- Cross member that joins both legs of a balancing robot to its torso. Datum: the middle, at hip height, on the rear face; depth runs forward.
- Leg drives: 100 mm drums at 105 mm left and right, height 0. Mounting face at depth 9, 82 mm register, six M4 on a 91 mm circle, two of them at height 0. A 55 mm hub turns through to the rear, with a 5 mm stop pin at 33 mm radius that travels 102°: from 22° above the level line toward the middle to 80° below it.
- Torso sides: inner faces at ±94 mm. M5 screws at heights 127, 152 and 177; 6 mm dowels at 115 and 189, all at depth 12.5.
- Circuit board in front: M3 at ±65 mm, heights 72 and 154. Front guard: M3 at ±53 mm, height 20.
- An 8 mm cable leaves each side at height 82.
- A contactor (42 x 30 mm, 36 mm deep, two M3 30 mm apart) and a braking resistor (76 x 28 mm, 14 mm deep, two M3 64 mm apart) need a place between the drives.
- Peak load: 80 N m about each drive's axis, and 80 N m about the cross axis at each hip.
- Annual need: 60.

Both legs' alignment depends on the two drive seats, so they are bored in one set-up in a single 25 mm plate of 6061-T6.

Each drive sits at depth 9, in a collar 16 mm deep, whose outer part is a separate piece. Its screws come from behind and grip 5 mm. The hub's opening is widened for the stop pin, with 2.9° to spare at each end.

Two posts, 16 x 25 mm, rise inside the torso's sides. Bending from the cross torque is 80,000 / (16 x 25² / 6) = 48 MPa there. Lower down the cable's slot and the drive's seat weaken the neck. I estimate 170 MPa at its worst spot, against 276 MPa yield, and want that tested.

Between the drives the plate is pocketed to a 3 mm floor with 5 mm rims and one cross rib. Contactor and resistor screw to that floor, which also takes their heat.

The part in CadQuery (millimetres):

```python
"""Hip bulkhead. x runs to the robot's left, y up, and z forward from the rear face.

Constants named Z are heights; ROLL_Y and BULK_REAR count rearward from the hips' cross axis.
"""

import math
import cadquery as cq

HIP_X = 105  # roll axis and leg plane, from the middle
ROLL_Y = -77  # roll output face, ahead of the pitch axis
ROLL_RANGE = (-22, 80)  # outward
SIDES = (1, -1)
PITCH = {3: 0.5, 4: 0.7, 5: 0.8, 6: 1.0}
CLEAR = {3: 3.4, 4: 4.5, 5: 5.5, 6: 6.6}
HEAD_ROOM = {3: 6.2, 4: 7.6, 5: 9.5}
PRESS = 0.02  # a dowel's hole is reamed so much under
LEAD = 0.5  # lead-in chamfer
CASE_R = 50
CASE_FRONT = -4
MOUNT_R, MOUNT_COUNT, MOUNT_GRIP = 45.5, 6, 5  # M4
CLAMP_R = 41
CLAMP_T = 3
BOSS_HOLE_R = 29
STOP_PIN = (5, 16)
STOP_R = 33
STOP_SPARE = 2
COLLAR_R = 54
SEAM = 0.3
TUB_BOTTOM = 98
GUARD_LOWER = (53, 20)
BULK_REAR, BULK_T, BULK_X, BULK_TOP, BULK_BRIDGE, BULK_FLOOR, BULK_RIM, BULK_RIB_Z = -72, 25, 116, 166, -16, 3, 5, 62
BULK_POST_W, BULK_POST_TOP, BULK_SCREWS, BULK_THREAD = 16, 196, (127, 152, 177), 10.5
BULK_DOWELS, BULK_DOWEL = (115, 189), (6, 12)  # they carry the hips' pitch torque; reamed through chassis and bulkhead together
BULK_NECK_X, BULK_NECK_TOP = 71, (112, 135)  # the post runs down into the roll collar at full thickness
HARNESS_SLOT, HARNESS_SLOT_FLOOR = (25, 14), 6  # the harness turns out of the neck to the front
COLLAR_LUG, COLLAR_SCREW_R, COLLAR_SCREW_PITCH = (6, 63), 58.5, 8  # the collar's outer half: thickness and reach of its lugs
HARNESS_X, HARNESS_Z, GROMMET_D, HARNESS_BUSH, BUSH_SEAT = 110, 82, 12, (15, 4.5), 3.5  # the gland lies under the guard's flank
GLAND_SCREW_PITCH = 20
EDGE_THREAD = 7  # M3, for gland plate and collar
SHEET = 3
CHASSIS_X = 97
POWER_Z = 113
POWER_SCREWS = (130, 82)
CONTACTOR, CONTACTOR_Z, BRAKE_RESISTOR, BRAKE_RESISTOR_Z = (42, 30, 36), 41, (76, 28, 14), 6
CUTTER_R = 5.5


def cos(degrees):
    return math.cos(math.radians(degrees))


def sin(degrees):
    return math.sin(math.radians(degrees))


def polar(radius, degrees):
    return radius * cos(degrees), radius * sin(degrees)


def around(radius, count, start=0):
    """Places on a bolt circle."""
    return [polar(radius, start + 360 * k / count) for k in range(count)]


def plate(corners, height):
    """A plate through corners (x, y) or (x, y, radius)."""
    body = cq.Workplane("XY").polyline([c[:2] for c in corners]).close().extrude(height)
    for x, y, radius in [c for c in corners if len(c) > 2]:
        body = body.edges(cq.selectors.NearestToPointSelector((x, y, height / 2))).fillet(radius)
    return body


def discs(places, radius, z, height):
    """Upright cylinders standing at height z."""
    return cq.Workplane("XY", origin=(0, 0, z)).pushPoints(places).circle(radius).extrude(height)


def cut_round(steps):
    """The cutter of a round hole, down from the origin; steps are (radius, depth)."""
    corners = [(0, 0), *[(r, -depth) for r, depth in steps]]
    if corners[-1][0]:
        corners.append((0, corners[-1][1]))
    return cq.Workplane("XZ").polyline(corners).close().revolve(360, (0, 0, 0), (0, 1, 0)).val()


def plain_hole(d, depth):
    return cut_round([(d / 2, 0), (d / 2, depth)])


def seat_hole(d, depth, lead=LEAD):
    return cut_round([(d / 2 + lead, 0), (d / 2, lead), (d / 2, depth)])


def tapped_hole(d, depth):
    """A blind thread, drilled three pitches deeper."""
    core, end = (d - PITCH[d]) / 2, depth + 3 * PITCH[d]
    return cut_round([(d / 2, 0), (d / 2, depth), (core, depth), (core, end), (0, end + 0.6 * core)])


def counterbore(d, sink, depth):
    return cut_round([(HEAD_ROOM[d] / 2, 0), (HEAD_ROOM[d] / 2, sink), (CLEAR[d] / 2, sink), (CLEAR[d] / 2, depth)])


def facing(at, way):
    """A place whose z points that way."""
    return cq.Location(cq.Plane(origin=at, normal=way))


def holes(cutter, places):
    """The cutter at each of the places."""
    return cq.Workplane("XY").newObject([cutter.moved(place) for place in places])


def stop_slot(middle, travel):
    """The opening for an output boss, widened where its stop pin runs."""
    half, r = travel / 2 + STOP_SPARE, STOP_PIN[0] / 2 + 0.5

    def tip(way, turn):
        x, y = polar(STOP_R, middle + way * half)
        dx, dy = polar(r, middle + way * (half + turn))
        return x + dx, y + dy

    track = (
        cq.Workplane("XY")
        .moveTo(*polar(r, middle - half - 90))
        .lineTo(*tip(-1, 90))
        .threePointArc(tip(-1, 45), tip(-1, 0))
        .threePointArc(polar(STOP_R + r, middle), tip(1, 0))
        .threePointArc(tip(1, 45), tip(1, 90))
        .lineTo(*polar(r, middle + half + 90))
        .close()
        .extrude(BULK_T)
    )
    return track.union(cq.Workplane("XY").circle(BOSS_HOLE_R).extrude(BULK_T))


BULK_SEAT = BULK_REAR - ROLL_Y - CASE_FRONT
INNER_X = CHASSIS_X - SHEET
HIPS = [(s * HIP_X, 0) for s in SIDES]
POWER_HOLES = [(s * POWER_SCREWS[0] / 2, t * POWER_SCREWS[1] / 2) for s in SIDES for t in SIDES]
BULK_BOSSES = [*[(x, POWER_Z + y) for x, y in POWER_HOLES], *[(s * GUARD_LOWER[0], GUARD_LOWER[1]) for s in SIDES]]
BAY_UNITS = [(CONTACTOR, CONTACTOR_Z), (BRAKE_RESISTOR, BRAKE_RESISTOR_Z)]
BAY_SCREWS = [(s * (size[0] / 2 - 6), z) for size, z in BAY_UNITS for s in SIDES]
BULK_EDGE_HOLES, BULK_DOWEL_HOLES = (
    [facing((s * INNER_X, z, BULK_T / 2), (s, 0, 0)) for s in SIDES for z in heights] for heights in (BULK_SCREWS, BULK_DOWELS)
)
HARNESS_HOLES = [facing((s * HARNESS_X, HARNESS_Z, BULK_T / 2), (s, 0, 0)) for s in SIDES]
GLAND_HOLES = [facing((s * HARNESS_X, HARNESS_Z + t * GLAND_SCREW_PITCH / 2, BULK_T / 2), (s, 0, 0)) for s in SIDES for t in SIDES]
COLLAR_T = BULK_T - BULK_SEAT
COLLAR_HOLES = [
    facing((s * BULK_X, t * COLLAR_SCREW_R, BULK_SEAT + (COLLAR_T + u * COLLAR_SCREW_PITCH) / 2), (s, 0, 0))
    for s in SIDES
    for t in SIDES
    for u in SIDES
]
MOUNT_HOLES = [facing((hip[0] + x, y, 0), (0, 0, -1)) for hip in HIPS for x, y in around(MOUNT_R, MOUNT_COUNT)]
HARNESS_REACH = BULK_RIM + 4


def make_bays():
    """The pockets between rim, rib, collars and bosses, as far as the cutter can reach."""
    side = [
        (BULK_NECK_X, BULK_BRIDGE + BULK_RIM),
        (BULK_NECK_X, BULK_NECK_TOP[0]),
        (INNER_X - BULK_POST_W, BULK_NECK_TOP[1]),
        (INNER_X - BULK_POST_W, BULK_TOP - BULK_RIM),
    ]
    floor = cq.Workplane("XY", origin=(0, 0, BULK_FLOOR))
    # where the cutter's axis can go
    paths = (
        floor.polyline([*side, *[(-x, y) for x, y in side[::-1]]])
        .close()
        .offset2D(-CUTTER_R, "intersection")
        .extrude(BULK_T)
        .cut(discs(HIPS, COLLAR_R + 1 + CUTTER_R, BULK_FLOOR, BULK_T))
        .cut(discs(BULK_BOSSES, 5 + CUTTER_R, BULK_FLOOR, BULK_T))
        .cut(
            cq.Workplane("XY", origin=(0, BULK_RIB_Z, BULK_FLOOR))
            .rect(2 * BULK_X, BULK_RIM + 2 * CUTTER_R)
            .extrude(BULK_T)
        )
    )
    return paths.faces("<Z").wires().toPending().offset2D(CUTTER_R).extrude(BULK_T, combine=False)


def make_hip_bulkhead():
    edge = [(HIP_X, BULK_BRIDGE), (HIP_X - 2, -COLLAR_LUG[1], 2), (BULK_X, -COLLAR_LUG[1]), (BULK_X, COLLAR_LUG[1]), (HARNESS_X, COLLAR_LUG[1], 5.5)]
    edge += [(HARNESS_X, TUB_BOTTOM - SEAM, 2), (INNER_X, TUB_BOTTOM - SEAM, 6.5)]
    edge += [(INNER_X, BULK_POST_TOP, 2), (INNER_X - BULK_POST_W, BULK_POST_TOP, 4), (INNER_X - BULK_POST_W, BULK_TOP, 10)]

    def beside_collar(e):
        at = e.Center()
        return abs(math.hypot(abs(at.x) - HIP_X, at.y) - COLLAR_R) < 0.01 and abs(at.y) > 1

    bulkhead = (
        plate([*edge, *[(-c[0], *c[1:]) for c in edge[::-1]]], BULK_T)
        .union(discs(HIPS, COLLAR_R, 0, BULK_T))
        .edges("|Z")
        .filter(beside_collar)
        .fillet(5.5)
    )

    bulkhead = bulkhead.cut(make_bays()).cut(discs(BAY_SCREWS, CLEAR[3] / 2, 0, BULK_FLOOR))

    for s in SIDES:
        middle = 90 + s * (90 + sum(ROLL_RANGE) / 2)
        bulkhead = bulkhead.cut(stop_slot(middle, ROLL_RANGE[1] - ROLL_RANGE[0]).translate((s * HIP_X, 0, 0)))
        harness_slot = (
            cq.Workplane("XY", origin=(s * (HARNESS_X - BULK_RIM - HARNESS_SLOT[0] / 2), HARNESS_Z, HARNESS_SLOT_FLOOR))
            .slot2D(*HARNESS_SLOT)
            .extrude(BULK_T)
        )
        bulkhead = bulkhead.cut(harness_slot)
    bulkhead = bulkhead.cut(discs(HIPS, CASE_R + 0.3, BULK_SEAT, COLLAR_T))
    bulkhead = bulkhead.cut(holes(seat_hole(2 * CLAMP_R, CLAMP_T + 0.2), [cq.Location((x, y, BULK_SEAT)) for x, y in HIPS]))
    bulkhead = bulkhead.cut(holes(counterbore(4, BULK_SEAT - MOUNT_GRIP, BULK_SEAT), MOUNT_HOLES))

    outer_halves = (
        cq.Workplane("XY", origin=(0, 0, BULK_SEAT))
        .pushPoints([(s * (BULK_X + COLLAR_R / 2), 0) for s in SIDES])
        .rect(COLLAR_R, 2 * COLLAR_LUG[1])
        .extrude(COLLAR_T)
    )
    bulkhead = bulkhead.cut(outer_halves)
    bulkhead = bulkhead.cut(holes(tapped_hole(3, EDGE_THREAD), COLLAR_HOLES))

    bulkhead = bulkhead.cut(holes(tapped_hole(3, 8), [cq.Location((x, y, BULK_T)) for x, y in BULK_BOSSES]))
    bulkhead = bulkhead.cut(holes(tapped_hole(5, BULK_THREAD), BULK_EDGE_HOLES))
    bulkhead = bulkhead.cut(holes(plain_hole(BULK_DOWEL[0] - PRESS, INNER_X - BULK_NECK_X + 1), BULK_DOWEL_HOLES))

    seat, way = HARNESS_BUSH[0] / 2, GROMMET_D / 2
    bush = cut_round([(seat, 0), (seat, BUSH_SEAT), (way, BUSH_SEAT + 0.6 * (seat - way)), (way, HARNESS_REACH)])
    bulkhead = bulkhead.cut(holes(bush, HARNESS_HOLES))
    return bulkhead.cut(holes(tapped_hole(3, EDGE_THREAD), GLAND_HOLES))


result = make_hip_bulkhead()
```
